The front half of a robot's forearm holds the bending wrist between two sides, together with both wrist motors. Datum: the wrist centre, x forward, y left, z up.
- Neck: face at x = -570, spigot 60 x 4 mm, eight M6 screws on 78 mm, a 6 mm dowel at y = 39, and a 17 mm hole at z = 37 that brings the motors' leads.
- Wrist: 99 mm wide, swings about y from -137° to 134°. At zero a 5 mm gauge pin goes through the left side into it, at x = 50.
- Left: reducer, body 70 mm, flange seat at y = 57, eight M4 on 79 mm.
- Right: pivot sleeve, spigot 70 mm, seat at y = -57, six M4 on 79 mm. Both must be in line.
- Two motors, 60 mm square and 100 mm long, drive belts on the outer sides with centres of 350 mm (left) and 425 mm (right). The belts need tensioning and dry rooms. Each motor's plate, 118 x 72 mm with four M5 screws on 100 x 44 mm, slides 1.5 mm each way along its belt.
- A 24 mm torch cable enters on the axis, passes the motors and needs slack before the wrist.
- Payload 6 kg; keep it light.
- 300 yearly.

Motors, cable and wrist all want the middle of the forearm, so they are stacked. The two motors lie across it, side by side, 58 and 64 mm above the axis and 75 mm apart. The cable runs below a 5 mm floor in an open channel 60 mm wide. In the middle that is only 14 mm deep, so slack hangs out. In front, a 102 mm slot leaves 1.5 mm each side of the wrist.

These rooms need cores, and weight counts out here, so it is sand cast in A356 and parted in the middle.

Each prong ends in a 57 mm radius. Its web is 6 mm thick at the wrist bores, and a rim rises 11 mm round it to form the belt's room and take a cover. The motors' plates sit on the same level as the reducer, at 57 mm from the middle.

The right 70 mm bore is finished through the left one, in one set-up, so the wrist doesn't bind.

CAD program (CadQuery, mm):

```python
"""Forearm fork."""

import math
import cadquery as cq

LEFT = (0, 1, 0)
RIGHT = (0, -1, 0)
FRONT = (1, 0, 0)
BACK = (-1, 0, 0)
SIDE = cq.Plane.named("XZ")  # side view: sketch x and y are x and z, heights run to the robot's right
END = cq.Plane.named("YZ")  # end view: sketch x and y are y and z, heights run forward
TOP = cq.Plane.named("XY")
DRAFT = 1.5
STOCK = 3  # on cast faces that are machined


def facing(way, at=(0, 0, 0)):
    """The plane through a point that looks along way."""
    return cq.Plane(at, (0, 1, 0) if abs(way[0]) > 0.9 else (1, 0, 0), way)


def polar(r, angle):
    return r * math.cos(math.radians(angle)), r * math.sin(math.radians(angle))


def circle_of(way, at, pcd, count, start=0):
    """The points of a bolt circle."""
    return [facing(way, at).toWorldCoords(polar(pcd / 2, start + 360 * k / count)) for k in range(count)]


def box_outline(x0, x1, y0, y1, r):
    return [(x1 - r, y0 + r, r), (x1 - r, y1 - r, r), (x0 + r, y1 - r, r), (x0 + r, y0 + r, r)]


def centred_box(x, y, size, r):
    return box_outline(x - size[0] / 2, x + size[0] / 2, y - size[1] / 2, y + size[1] / 2, r)


def arcs_of(outline, inset=0):
    """An outline is a band laid anticlockwise round circles (x, y, r), a hollow where r is negative. Gives each circle's arc: start, middle, end, centre, radius."""
    circles, headings, out = [(x, y, r - inset) for x, y, r in outline], [], []
    for (x0, y0, r0), (x1, y1, r1) in zip(circles, circles[1:] + circles[:1]):
        headings.append(math.atan2(y1 - y0, x1 - x0) - math.asin((r1 - r0) / math.hypot(x1 - x0, y1 - y0)))
    for (x, y, r), come, go in zip(circles, headings[-1:] + headings, headings):
        turn = (go - come) % math.tau if r > 0 else -((come - go) % math.tau)
        out.append((*[(x + r * math.sin(a), y - r * math.cos(a)) for a in (come, come + turn / 2, go)], (x, y), r))
    return out


def outlined(workplane, outline, inset=0):
    """The outline drawn on a workplane."""
    first, *others = arcs_of(outline, inset)
    workplane = workplane.moveTo(*first[0]).threePointArc(first[1], first[2])
    for start, middle, end, _, _ in others:
        workplane = workplane.lineTo(*start).threePointArc(middle, end)
    return workplane.close()


def nearest(outline, inset, spot):
    """The point of an outline that is nearest to a spot."""
    arcs, found = arcs_of(outline, inset), []
    for (start, middle, end, centre, r), after in zip(arcs, arcs[1:] + arcs[:1]):
        reach = abs(r) / math.dist(centre, spot)
        point = tuple(c + reach * (s - c) for c, s in zip(centre, spot))
        if math.dist(point, middle) <= math.dist(start, middle):
            found.append(point)
        dx, dy = after[0][0] - end[0], after[0][1] - end[1]
        t = ((spot[0] - end[0]) * dx + (spot[1] - end[1]) * dy) / (dx * dx + dy * dy)
        t = min(max(t, 0), 1)
        found.append((end[0] + t * dx, end[1] + t * dy))
    return min(found, key=lambda point: math.dist(point, spot))


def drafted(outline, plane, start, end, edge=0, inset=0, draft=DRAFT):
    """The outline drawn from height start to end with draft, its far edge rounded."""
    taper = abs(end - start) * math.tan(math.radians(draft))
    near = outlined(cq.Workplane("XY", origin=(0, 0, start)), outline, inset).val()
    far = outlined(cq.Workplane("XY", origin=(0, 0, end)), outline, inset + taper).val()
    solid = cq.Workplane(obj=cq.Solid.makeLoft([near, far], True))
    if edge:
        solid = solid.faces(">Z" if end > start else "<Z").edges().fillet(edge)
    return cq.Workplane(obj=solid.val().moved(cq.Location(plane)))


def parted(outline, plane, low, high, edge=0, draft=DRAFT):
    """A body that is drafted both ways from the parting at height 0."""
    return drafted(outline, plane, 0, low, edge, 0, draft).union(drafted(outline, plane, 0, high, edge, 0, draft))


def turned(profile, way, points):
    """A profile of (diameter, height) revolved about way, at each of the points."""
    solid = (
        cq.Workplane("XZ")
        .polyline([(d / 2, h) for d, h in profile])
        .close()
        .revolve(360, (0, 0, 0), (0, 1, 0))
        .val()
    )
    return cq.Workplane(obj=cq.Compound.makeCompound([solid.moved(cq.Location(facing(way, p))) for p in points]))


PITCH = {3: 0.5, 4: 0.7, 5: 0.8, 6: 1, 8: 1.25, 10: 1.5, 12: 1.75}
DRILL_POINT = 0.18  # height of a 140 degree point, in diameters
REAM_UNDER = 0.2
DOWELS = {4: 10, 6: 12, 8: 20}  # diameter and length; each is pressed half way into one part, and slides into the other
ZERO = 5


def seat(way, at, d, depth, lead=0):
    """A round pocket from its mouth."""
    mouth = [(d, -lead), (d + 2 * lead, 0)] if lead else [(d, 0)]
    return turned([(0, 0), (0, -depth), (d, -depth), *mouth], way, [at])


def drilled(way, points, d, depth):
    return turned([(0, 0), (0, -depth - DRILL_POINT * d), (d, -depth), (d, 0)], way, points)


def stepped(way, points, d, depth, pilot, pilot_depth):
    """A hole that is drilled first, and then widened to d as far as depth."""
    tip = -pilot_depth - DRILL_POINT * pilot
    return turned([(0, 0), (0, tip), (pilot, -pilot_depth), (pilot, -depth), (d, -depth), (d, 0)], way, points)


def reamed(way, points, d, depth, past=1.5):
    """past: how far the drilling goes on beyond the reamer"""
    return stepped(way, points, d, depth, d - REAM_UNDER, depth + past)


def tapped(way, points, m, depth):
    pitch = PITCH[m]
    return stepped(way, points, m, depth, round(m - pitch + 1e-6, 1), depth + 2.5 * pitch)


J5_BODY_D, J5_FLANGE_D = 70, 88
J5_BOLTS = (79, 8)


def seen_in(place, points):
    return [(place * cq.Location((x, y, 0))).toTuple()[0] for x, y in points]


TAKE_UP = 1.5
FORK_X = -570  # the fork's root from the wrist centre
NECK_D = 108
CABLE_BORE = 54
SPIGOT = (60, 4)
FORK_BOLT_CIRCLE = (78, 8, 22.5)
HARNESS_Z = 37
HARNESS_HOLE = 17
TIP_R = 57
SLOT_Y = 51
SLOT_END = -222
WEB_Y = 57
RIM_Y = 68
RIM_W = 11.5
SCREW_INSET = 7
MOTOR_ROOM = [(-245, 33, 12), (-245, 75, 12), (-450, 94.6, 23), (-492, 33, 12)]
CHANNEL_Y, CHANNEL_TOP = 30, 16  # for the torch cable, under the motors
MOTOR_PLATE_SIZE, MOTOR_PLATE_BOLTS = (118, 72), [(i * 50, j * 22) for i in (1, -1) for j in (1, -1)]
PIVOT_SPIGOT = 70
PIVOT_BOLTS = (79, 6)
J5_ZERO_R = 50


class Prong:
    def __init__(self, way, outline, centres, motor_z, screws):
        self.way = way
        self.outline = outline
        self.centres = centres
        self.motor_z = motor_z
        self.screws = screws


COVER_SCREWS = [(47, 22), (22, 48), (-215, 95), (-450, 130), (-450, -30), (-215, -10), (35, -45)]
RIGHT_PRONG = Prong(RIGHT, [(0, 0, TIP_R), (-25, 211, -150), (-495, 102, 30), (-535, 60, 30), (-497, -2, 35), (-330, -298, -300)], 425, 64, [*COVER_SCREWS, (-570, 62)])
LEFT_PRONG = Prong(LEFT, [(0, 0, TIP_R), (-25, 211, -150), (-450, 94.6, 30), (-497, -2, 35), (-330, -298, -300)], 350, 58, [*COVER_SCREWS, (-520, 50)])
PRONGS = (LEFT_PRONG, RIGHT_PRONG)


def belt_angle(p):
    return 180 + p.way[1] * math.degrees(math.asin(p.motor_z / p.centres))


def belt_frame(p, out, along=0):
    """On the line from J5 to that side's motor, so far out from the fork's middle."""
    return (
        cq.Location(facing(p.way, (0, p.way[1] * out, 0)))
        * cq.Location((0, 0, 0), (0, 0, 1), belt_angle(p))
        * cq.Location((along, 0, 0))
    )


def about_motor(p, outline):
    places = seen_in(belt_frame(p, 0, p.centres), [c[:2] for c in outline])
    return [(x, z, c[2]) for c, (x, _, z) in zip(outline, places)][::-p.way[1]]


def cover_bolts(p, out, inset=SCREW_INSET):
    spots = [nearest(p.outline, inset, spot) for spot in p.screws]
    return [(round(x, 1), p.way[1] * out, round(z, 1)) for x, z in spots]


def prong_body(p, start, end, edge=0, inset=0, draft=DRAFT):
    return drafted(p.outline, SIDE, -p.way[1] * start, -p.way[1] * end, edge, inset, draft)


def motor_window(p, start, end, draft=0):
    return drafted(about_motor(p, box_outline(-35, 43, -33, 33, 8)), SIDE, -p.way[1] * start, -p.way[1] * end, draft=draft)


def milled(p, outline, level, high, inset=0):
    """What is milled away above a level on the side of a prong."""
    side = cq.Workplane("XZ", origin=(0, p.way[1] * level, 0))
    return outlined(side, outline, inset).extrude(-p.way[1] * high)


# The cast skin: both prongs and the neck, whose end is trimmed to a ridge on the parting, so that it draws
prongs = prong_body(LEFT_PRONG, 0, RIM_Y + STOCK).union(prong_body(RIGHT_PRONG, 0, RIM_Y + STOCK))
neck = (
    cq.Workplane("YZ", origin=(FORK_X - 5, 0, 0))
    .circle(NECK_D / 2)
    .extrude(-505 - (FORK_X - 5))
    .intersect(parted(box_outline(FORK_X - 5, -400, -100, 100, 6), SIDE, -220, 220, draft=1.2))
)
own_edges = cq.Compound.makeCompound([*prongs.edges().vals(), *neck.edges().vals()])


def is_joint(edge):
    """Whether an edge is where the neck meets the prongs."""
    return cq.Vertex.makeVertex(*edge.positionAt(0.5).toTuple()).distance(own_edges) > 0.01


fork = prongs.union(neck).edges().filter(is_joint).fillet(8)
for p in PRONGS:
    fork = fork.cut(prong_body(p, RIM_Y + STOCK, WEB_Y + STOCK, 2, RIM_W, 2))

# The room of the motors with its windows
motors = parted(MOTOR_ROOM, SIDE, 2 - SLOT_Y, SLOT_Y - 2, 4, 0.5)
for p in PRONGS:
    motors = motors.union(motor_window(p, 40, WEB_Y + STOCK))

# The way of the torch cable with the slot between the prongs
cable_way = (
    drafted(box_outline(SLOT_END, 200, -SLOT_Y, SLOT_Y, 46), TOP, -80, 120, draft=0)
    .union(drafted(box_outline(-CHANNEL_Y, CHANNEL_Y, -80, CHANNEL_TOP, 10), END, -470, -150, draft=0))
    .union(turned([(0, FORK_X - 10), (CABLE_BORE, FORK_X - 10), (CABLE_BORE, -545), (2 * CHANNEL_TOP, -505), (2 * CHANNEL_TOP, -460), (0, -460)], FRONT, [(0, 0, 0)]))
    .union(cq.Workplane("YZ", origin=(-550, 0, CHANNEL_TOP - 21)).circle(40 / 2).extrude(90))
)
fork = fork.cut(motors).cut(cable_way)

# Rim, seat of the motor plate, seat at the tip, and the screws of the motor plate and the cover
for p in PRONGS:
    plate = centred_box(0, 0, (MOTOR_PLATE_SIZE[0] + 2 * TAKE_UP + 2, MOTOR_PLATE_SIZE[1] + 2), 7)
    fork = (
        fork.cut(milled(p, p.outline, RIM_Y, STOCK + 2, -2))
        .cut(milled(p, about_motor(p, plate), WEB_Y, STOCK + 1))
        .cut(seat(p.way, (0, p.way[1] * RIM_Y, 0), J5_FLANGE_D + 1, RIM_Y - WEB_Y))
        .cut(tapped(p.way, seen_in(belt_frame(p, WEB_Y, p.centres), MOTOR_PLATE_BOLTS), 5, 10))
        .cut(tapped(p.way, cover_bolts(p, RIM_Y), 4, 11))
    )

# Bores of the pivot sleeve and the J5 reducer, with their screws
fork = (
    fork.cut(seat(RIGHT, (0, -WEB_Y, 0), PIVOT_SPIGOT, WEB_Y - SLOT_Y + 1.5, 0.5))
    .cut(seat(LEFT, (0, WEB_Y, 0), J5_BODY_D, WEB_Y - SLOT_Y + 1.5, 0.5))
    .cut(tapped(LEFT, circle_of(LEFT, (0, WEB_Y, 0), *J5_BOLTS, 180 / J5_BOLTS[1]), 4, 8))
    .cut(tapped(RIGHT, circle_of(RIGHT, (0, -WEB_Y, 0), *PIVOT_BOLTS), 4, 8))
)

# Zero of J5, under the belt cover
fork = fork.cut(reamed(LEFT, [(J5_ZERO_R, RIM_Y + STOCK, 0)], ZERO, RIM_Y + STOCK - SLOT_Y + 1))

# Root: its face, the register, screws and dowel of the neck, and the way of the wrist harness
fork = (
    fork.cut(cq.Workplane("YZ", origin=(FORK_X, 0, 0)).rect(NECK_D + 6, NECK_D + 6).extrude(-2 * STOCK))
    .cut(seat(BACK, (FORK_X, 0, 0), SPIGOT[0], SPIGOT[1] + 0.5, 0.5))
    .cut(tapped(BACK, circle_of(BACK, (FORK_X, 0, 0), *FORK_BOLT_CIRCLE), 6, 16))
    .cut(reamed(BACK, [(FORK_X, FORK_BOLT_CIRCLE[0] / 2, 0)], 6, DOWELS[6] / 2 + 1))
    .cut(drilled(BACK, [(FORK_X, 0, HARNESS_Z)], HARNESS_HOLE, 76))
)

result = fork
```
